- Turns work in a welding headstock; carries weld current and encloses purge gas.
- Datum: front bearing's shoulder; plus is rearward, in mm.
- Bearings: bore 60 at 0 to 23; bore 55 at 233 to 256, then a 16 mm spacer and two M55 x 2 nuts, 11 each. The nuts must shift the rear bearing.
- Seal on diameter 80, -12 to -2.
- Chuck plate: face at -24, 50 mm pilot, six M6 and a 6 mm pin on a 65 circle, gas-tight.
- Belt pulley: bore 58, 38 to 82, key 10 x 8 x 40.
- Current ring: bore 56, shrunk on, 130 to 202.
- Rear carrier: M50 x 1.5, then a 46 mm pilot ending at 327.
- Inside: a 25 mm drawbar with a nut 28 across corners.
- Loads: 75 N·m bending at the front bearing, 43 N·m torque, 400 A.
- 10 a year.

Bearings, pulley, ring and carrier go on from the rear, so diameters step down from the 80 mm collar to 46 mm at the tail. The 38 mm bore passes the drawbar's nut with 5 mm all round. The thinnest wall is 4 mm, at the rear pilot.

Bending is small: 75 N·m on a 60/38 mm section gives about 4 MPa. That permits 303 stainless, which machines well and does not rust into the purge gas. Its resistance is acceptable: about 0.1 mΩ from nose to ring makes 16 W at 400 A.

The front journal is 60.02 mm, for a press fit. The rear one is 54.99 mm, so the nuts can move the bearing. The ring seat is 56.08 mm, for the shrink fit, with a relief at each end for the grinding wheel. An O-ring groove in the nose pilot seals the gas.

It is turned from hollow bar in three set-ups, the keyway is milled, and the seats are ground between centres.

The model, in FreeCAD:

```python
"""Spindle."""

import math
import FreeCAD as App
import Part
from FreeCAD import Vector

PITCH = {3: 0.5, 4: 0.7, 5: 0.8, 6: 1, 8: 1.25, 10: 1.5}  # ISO coarse threads
LEAD = 0.5  # lead-in chamfer
PIN_L = 16
PIN_PRESS = 5.98


def polar(r, angle):
    return (r * math.cos(math.radians(angle)), r * math.sin(math.radians(angle)))


def ring_of(circle, count, first=0):
    return [polar(circle / 2, first + 360 * k / count) for k in range(count)]


HEAD_L = 340
SHEET = 2
FRONT_X, REAR_X = -HEAD_L + 2 * SHEET, -80  # outer faces of the bearing walls
COVER_X = -175
FRONT_BEARING, REAR_BEARING = (60, 95, 16, 14.45), (55, 90, 15.2, 13.65)  # 32012, 32011: bore, outside, race angle, roller angle
REAR_JOURNAL = REAR_BEARING[0] - 0.01  # g6: the rear cone slides, so that the nuts set and ease the preload
SEAL_D = 80
SPAN = REAR_X - FRONT_X
BORE_D, COLLAR_L, JOURNAL_L, PULLEY_SEAT, PULLEY_RELIEF, RING_SEAT, RING_RELIEF = 38, 24, 38, 58, (56.5, 2), 56, (54, 3)
NOSE_D = 50
NOSE_L = 10
NOSE_CIRCLE = 65
NOSE_DEEP = 14
NOSE_HOLES, NOSE_PIN = ring_of(NOSE_CIRCLE, 6, 30), (NOSE_CIRCLE / 2, 0)
NOSE_GROOVE_D = 46.8
NOSE_GROOVE = (-COLLAR_L - 6.7, -COLLAR_L - 4)
SPACER_L = 16
NUT_W = 11
NUT_RELIEF = (52, 4)
TAIL_D = 50
TAIL_RELIEF = (47.5, 3)
TAIL_L = 15
PILOT_D = 46
PILOT_L = 15
NOSE_TIP = -COLLAR_L - NOSE_L
NUT_FROM, NUT_TO = SPAN + SPACER_L - 2, SPAN + SPACER_L + 2 * NUT_W
TAIL_FROM = NUT_TO + TAIL_RELIEF[1]
TAIL_END = TAIL_FROM + TAIL_L + PILOT_L
KEY = (10, 8, 40)
KEY_DEEP = 5
KEY_Z = 62
RING_W = 62
RING_L = 72
RING_SHRINK = 0.08
RING_X = COVER_X - RING_W / 2


def sink(shape, place, d, deep):
    """A round hole that goes from the collar's nose face into the collar."""
    return shape.cut(Part.makeCylinder(d / 2, deep, Vector(*place, -COLLAR_L)))


def tapped(shape, place, m, deep, pitch=None):
    """A blind thread, drilled three pitches deeper."""
    pitch = pitch or PITCH[m]
    shape = sink(shape, place, m, deep)
    return sink(shape, place, core(m, pitch), deep + 3 * pitch)


def core(m, pitch):
    return {8: 6.8}.get(m, round(m - pitch, 2))


def outline(steps):
    """(diameter, z) corners as points on the XZ plane; a third number is that corner's chamfer."""
    points = [Vector(s[0] / 2, 0, s[1]) for s in steps]
    out = []
    for k, s in enumerate(steps):
        near = (points[k - 1], points[(k + 1) % len(points)])
        out += [points[k] + (p - points[k]).normalize() * s[2] for p in near] if len(s) > 2 else [points[k]]
    return out


def groove(d, floor, zs):
    """The corners of a groove in a round face of diameter d."""
    return [(d, zs[0]), (floor, zs[0]), (floor, zs[1]), (d, zs[1])]


def section(steps):
    points = outline(steps)
    return Part.Face(Part.makePolygon(points + points[:1]))


RING_Z = RING_X - FRONT_X
RING_RELIEFS = [(z, z + RING_RELIEF[1]) for z in (RING_Z, RING_Z + RING_L)]
SPINDLE = [
    (BORE_D, NOSE_TIP, 1), (NOSE_D - 0.02, NOSE_TIP, 1), *groove(NOSE_D - 0.02, NOSE_GROOVE_D, NOSE_GROOVE), (NOSE_D - 0.02, -COLLAR_L), (SEAL_D, -COLLAR_L, 1.5), (SEAL_D, 0, LEAD),
    (FRONT_BEARING[0] + 0.02, 0), (FRONT_BEARING[0] + 0.02, JOURNAL_L, LEAD), *groove(PULLEY_SEAT, PULLEY_RELIEF[0], (JOURNAL_L, JOURNAL_L + PULLEY_RELIEF[1]))[1:], (PULLEY_SEAT, RING_Z, 0.3),
    *groove(RING_SEAT + RING_SHRINK, RING_RELIEF[0], RING_RELIEFS[0])[1:], *groove(RING_SEAT + RING_SHRINK, RING_RELIEF[0], RING_RELIEFS[1])[:3],
    (REAR_JOURNAL, RING_RELIEFS[1][1]), (REAR_JOURNAL, NUT_FROM - NUT_RELIEF[1]), (NUT_RELIEF[0], NUT_FROM - NUT_RELIEF[1]), (NUT_RELIEF[0], NUT_FROM),
    (REAR_BEARING[0], NUT_FROM), (REAR_BEARING[0], NUT_TO, 1.5), (TAIL_RELIEF[0], NUT_TO), (TAIL_RELIEF[0], TAIL_FROM),
    (TAIL_D, TAIL_FROM), (TAIL_D, TAIL_FROM + TAIL_L, 1), (PILOT_D - 0.02, TAIL_FROM + TAIL_L), (PILOT_D - 0.02, TAIL_END, 1), (BORE_D, TAIL_END, 1)]

spindle = section(SPINDLE).revolve(Vector(0, 0, 0), Vector(0, 0, 1), 360)

x, r = PULLEY_SEAT / 2 - KEY_DEEP, KEY[0] / 2
low, high = KEY_Z - KEY[2] / 2 + r, KEY_Z + KEY[2] / 2 - r
slot = Part.Wire([
    Part.LineSegment(Vector(x, r, low), Vector(x, r, high)).toShape(),
    Part.Arc(Vector(x, r, high), Vector(x, 0, high + r), Vector(x, -r, high)).toShape(),
    Part.LineSegment(Vector(x, -r, high), Vector(x, -r, low)).toShape(),
    Part.Arc(Vector(x, -r, low), Vector(x, 0, low - r), Vector(x, r, low)).toShape()])
spindle = spindle.cut(Part.Face(slot).extrude(Vector(KEY[1], 0, 0)))

for place in NOSE_HOLES:
    spindle = tapped(spindle, place, 6, NOSE_DEEP)
spindle = sink(spindle, NOSE_PIN, PIN_PRESS, PIN_L / 2)

result = spindle
Part.show(result)
```
